- A wishbone of a small shuttle swings on this part by up to 16° each way, at every bump.
- An M12 bolt passes through it and is tightened to 100 N m. The bolt clamps it between two steel cheeks whose inner faces are 40 mm apart.
- Round it run two bronze bushes of 16 mm bore, each 12 mm long. The swinging eye and the bush flanges fill 39.3 mm between the cheeks and must stay free.
- Radial load: about 5 kN in the worst bump.
- Grease is renewed from outside; some grit and water must be expected.
- 800 a year.

The clamp load sets the material. At 100 N m an M12 bolt pulls with about 100 / (0.2 x 0.012) = 42 kN. Between a 12 mm bolt and a 16 mm bush there is room for a wall of only 1.9 mm, or 83 mm² of steel. That makes 500 MPa of compression, which mild steel wouldn't stand. Hardened 42CrMo4 does, and its surface also resists grit in the grease.

The sleeve is 40 mm long, so the cheeks close on it and not on the eye. The eye keeps 0.7 mm of play in all.

The bore is 12.2 mm, to slide over the bolt. The outside is ground to 15.97 mm, which leaves 0.03 mm in the bush for grease.

It is parted from tube, hardened, then ground, because hardening would spoil a finished running surface.

CAD program (FreeCAD, mm):

```python
"""Inner pivot sleeve."""

import FreeCAD as App
import Part
from FreeCAD import Vector

TUBE = 40                                          # between the cheeks' inner faces, and so the sleeve's length
PIVOT_SLEEVE = (12.2, 15.97)

base = Vector(0, 0, -TUBE / 2)
bore, outside = [Part.makeCylinder(d / 2, TUBE, base) for d in PIVOT_SLEEVE]

result = outside.cut(bore)
Part.show(result)
```
